Three M3 countersunk screws hold a 3 mm ABS forearm shell onto a metal tongue, 20 mm wide, that lies outside it. We want something inside the shell to take the screw heads, because the plastic alone would be overloaded.

From the middle screw, the others are 26 mm to the front and to the rear, all in one line. The shell can be formed with a flat-floored bed for your part, up to 80 mm long, 17 mm wide at its floor and 4 mm deep. Nothing may stand above the shell's floor, since only a felt lining lies between it and the wearer's arm. When the wearer leans on the hand, the front screw is pulled with about 260 N. The brace is worn on a dry arm, indoors. Ten a year.

A bare countersunk head would press on about 26 mm² of ABS, which is 10 MPa at 260 N. A metal strip under all three heads spreads the front screw's pull over roughly a third of its length, some 300 mm², or less than 1 MPa.

I make it 72 × 13 mm from 3 mm aluminium 5052-H32 sheet. The end screws then have 10 mm of strip beyond their centres. The head is 1.9 mm deep, so 3 mm lets it lie flush with metal left under it. Each 3.4 mm hole has a 90° countersink, 6.8 mm wide.

The outline is laser-cut with 4 mm corner radii, and the holes are drilled and countersunk in a jig. Tumbling takes off the burrs, which would otherwise work into the felt.

The model, in FreeCAD:

```python
"""Backing strip."""

import FreeCAD as App
import Part
from FreeCAD import Vector

INSERTS = {2: (3, 3, 2.4), 3: (4, 5, 3.4), 4: (5, 6, 4.5)}
SPLINT_SCREWS = (14, 40, 66)  # along the tongue from its bend
BACKING, BACKING_R = (13, 72, 3), 4  # a strip inside the shell takes the screws' heads
BACKING_HOLES = [(x - SPLINT_SCREWS[1], 0) for x in SPLINT_SCREWS]

width, length, thick = BACKING
strip = Part.makeBox(length, width, thick, Vector(-length / 2, -width / 2, 0))
corners = [e for e in strip.Edges if e.BoundBox.ZLength > thick / 2]
strip = strip.makeFillet(BACKING_R, corners)

hole_r = INSERTS[3][2] / 2
head_r = INSERTS[3][2]
for x, y in BACKING_HOLES:
    strip = strip.cut(Part.makeCylinder(hole_r, thick + 2, Vector(x, y, -1)))
    # 90 degree countersink: as deep as its radius
    strip = strip.cut(Part.makeCone(head_r, 0, head_r, Vector(x, y, thick), Vector(0, 0, -1)))

result = strip
Part.show(result)
```
